This plate is the outer half of a robot's track frame; an inner plate stands 27 away. 300 a year, in mud and water.

x runs aft from the track's middle, z up from the ground.
- Seven arm pivots, M8 screws: x −415 to 305 in steps of 120, z 159
- From each pivot: spring-seat screw M8 at (72, 33); stop pin, end 9.98, at (22.7, −16.4); a 25 mm coil spring from (57, −37) to (71, 26)
- Hull screws M10: x −272, −32, 208, 328, z 201
- Bearings, 28 outside: (−375, 98), (−184, 245.5), (51, 238), (366, 227.8). The belt runs 24 above the last three.
- Idler carrier, 42 across, sliding 30 lengthwise about (−467, 216)
- Its jack block, M8: x −370, z 200 and 232. A spanner must reach the jack's head at (−338, 216).

At full bump a spring pushes with 850 N, shared by both plates.

Everything here is a hole in a plane, so it is a laser-cut plate, 5 mm S355. A seat screw brings 425 N to it: 425 / (5 × 8) = 11 MPa of bearing.

Accuracy is the real problem. Pin ends of 9.98 in 10 mm holes let the two plates' hole distances differ by 0.02 at most, over 720. I therefore leave stock in the pin holes and bearing seats, clamp the plate under its inner partner, and drill and ream both together. The two stay a pair. Bare S355 would rust in mud and water, so they are painted after reaming, with pin holes and bearing seats plugged.

Screw holes are wider, 8.5 for M8 and 12 for M10, so the pins alone locate the plates.

The outline rises in round eyes, 38 across, about the three upper bearings, which keeps it 5 below the belt. It drops in a lobe at six of the arms, and at the first in a lug that also holds the front bearing. A slanted slot, 30 × 12, opens over each spring to let mud out, and a 44 × 34 window admits the spanner.

The part in CadQuery (millimetres):

```python
"""Outer plate, drawn flat: x runs aft, y is the height above the ground (the brief's z), and the thickness is centred on z = 0."""

import math
import cadquery as cq

SIDES = (-1, 1)
SEAT_GRIP = 0.02  # of a bearing's outer ring, N7
BELT_T = 10
TREAD_H = 8
WHEEL_D = 102
WHEEL_X, WHEEL_PITCH, STATIONS = -290, 120, 7
WHEEL_Z = TREAD_H + BELT_T + WHEEL_D / 2
WHEEL_BEARING = (12, 28, 8, 17.1)  # 6001: bore, outside, width, inner ring
IDLER = (-464, 216)
IDLER_D = 124
CARRIER_SPIGOT = 42
TENSION_AHEAD, TENSION_BACK = 18, 12  # the carrier's travel in its slots
TENSION_L = 44
TENSION_FOOT = 20
PLUNGER_T = 6
PLUNGER_CUP = (10.2, 4)
BLOCK_X = -370
BLOCK_SCREW_Z = 16
JACK_L = 60
JACK_HEAD = IDLER[0] + TENSION_FOOT + TENSION_L + PLUNGER_T - PLUNGER_CUP[1] + JACK_L
JACK_WINDOW, JACK_WINDOW_Z = (44, 34), IDLER[1] + 2  # room for the spanner
RAMP, RAMP_D = (-375, 98), 66
ROLLER_X, ROLLER_D = (-184, 51, 366), 48
ROLLER_EYE = 38
ROLLER_SEAT = WHEEL_BEARING[1] - SEAT_GRIP
ROLLER_LIFT = 0.5  # into the belt's upper run
SPROCKET = (469, 192)
SPROCKET_ROOT = 56
ARM_RUN = 125
ARM_DROP = 90
ARM_ANGLE = math.degrees(math.atan2(ARM_DROP, ARM_RUN))
STOP_R = 28
STOP_PIN_D = 10
SEAT_AT = (72, 33)
FRAME_T = 5
FRAME_SLOT_W, FRAME_SLOT_L, FRAME_SLOT_AT = 12, 30, (42, 44)  # along and above the arm's line
PIVOT_Z = WHEEL_Z + ARM_DROP
WHEELS = [(WHEEL_X + WHEEL_PITCH * k, WHEEL_Z) for k in range(STATIONS)]
PIVOTS = [(x - ARM_RUN, PIVOT_Z) for x, _ in WHEELS]
BOSSES = [(PIVOTS[k][0] + 23, PIVOT_Z + 42) for k in (1, 3, 5, 6)]
BOSS_HOLE = 12
BLOCK_SCREWS = [(BLOCK_X, IDLER[1] + s * BLOCK_SCREW_Z) for s in SIDES]


def polar(length, angle):
    return length * math.cos(math.radians(angle)), length * math.sin(math.radians(angle))


def on_arm(pivot, along, above):
    a, b = polar(along, -ARM_ANGLE), polar(above, 90 - ARM_ANGLE)
    return pivot[0] + a[0] + b[0], pivot[1] + a[1] + b[1]


def tangent(first, second):
    """The direction in which the belt's outside faces between two wheels (centre, radius), going clockwise."""
    ((x0, z0), r0), ((x1, z1), r1) = first, second
    return math.degrees(math.atan2(z1 - z0, x1 - x0) + math.acos((r0 - r1) / math.hypot(x1 - x0, z1 - z0)))


TOP_FACE = tangent((IDLER, IDLER_D / 2), (SPROCKET, SPROCKET_ROOT))
ROLLERS = [(x, IDLER[1] + ROLLER_LIFT + ((IDLER_D - ROLLER_D) / 2 - (x - IDLER[0]) * polar(1, TOP_FACE)[0]) / polar(1, TOP_FACE)[1]) for x in ROLLER_X]
SMALL_WHEELS = [RAMP] + ROLLERS
STOP_PINS = [on_arm(p, STOP_R, 0) for p in PIVOTS]
SEATS = [(x + SEAT_AT[0], z + SEAT_AT[1]) for x, z in PIVOTS]
FRAME_SCREWS = PIVOTS + SEATS + BLOCK_SCREWS


def frame_outline():
    """The plate runs up round the three upper bearings, and has a lobe at each arm but the first, where a lug also holds the front bearing."""
    (ix, iz), (rx, rz), tail = IDLER, RAMP, SEATS[-1][0] + 18
    edge = [(ix - 34, iz + 33), (ix - 48, iz + 14), (ix - 48, iz - 14), (ix - 34, iz - 33), (PIVOTS[0][0] - 20, PIVOT_Z - 10),
            (rx - 20, rz - 10), (rx - 1, rz - 25), (rx + 21, rz - 10), (rx + 22, PIVOT_Z - 8)]
    for x, z in PIVOTS[1:]:
        edge += [(x - 22, z - 8), (x + 8, z - 28), (x + 32, z - 28), (x + 50, z - 8)]
    edge[-1] = (tail - 24, PIVOT_Z - 8)
    edge += [(tail, SPROCKET[1]), (tail, ROLLERS[2][1]), (tail - 16, ROLLERS[2][1] + 16), (ROLLERS[0][0], ROLLERS[0][1] + 17), (rx + 30, iz + 44)]
    flat = (
        cq.Sketch()
        .face(cq.Wire.makePolygon([cq.Vector(x, z, 0) for x, z in edge], close=True))
        .vertices()
        .fillet(8)
        .reset()
        .push(ROLLERS)
        .circle(ROLLER_EYE / 2)
        .reset()
        .clean()
        .push([(ix + (TENSION_BACK - TENSION_AHEAD) / 2, iz)])
        .slot(TENSION_BACK + TENSION_AHEAD, CARRIER_SPIGOT + 0.6, mode="s")
        .reset()
    )
    for d, places in ((8.5, FRAME_SCREWS), (BOSS_HOLE, BOSSES), (STOP_PIN_D, STOP_PINS), (ROLLER_SEAT, SMALL_WHEELS)):
        flat = flat.push(places).circle(d / 2, mode="s").reset()
    return flat


outline = (
    frame_outline()
    .push([on_arm(p, *FRAME_SLOT_AT) for p in PIVOTS])
    .slot(FRAME_SLOT_L - FRAME_SLOT_W, FRAME_SLOT_W, angle=90 - ARM_ANGLE, mode="s")
    .reset()
)
window = (
    cq.Workplane("XY")
    .box(*JACK_WINDOW, 2 * FRAME_T)
    .edges("|Z")
    .fillet(5)
    .translate((JACK_HEAD, JACK_WINDOW_Z, 0))
)
plate = (
    cq.Workplane("XY", origin=(0, 0, -FRAME_T / 2))
    .placeSketch(outline)
    .extrude(FRAME_T)
    .cut(window)
)

result = plate
```
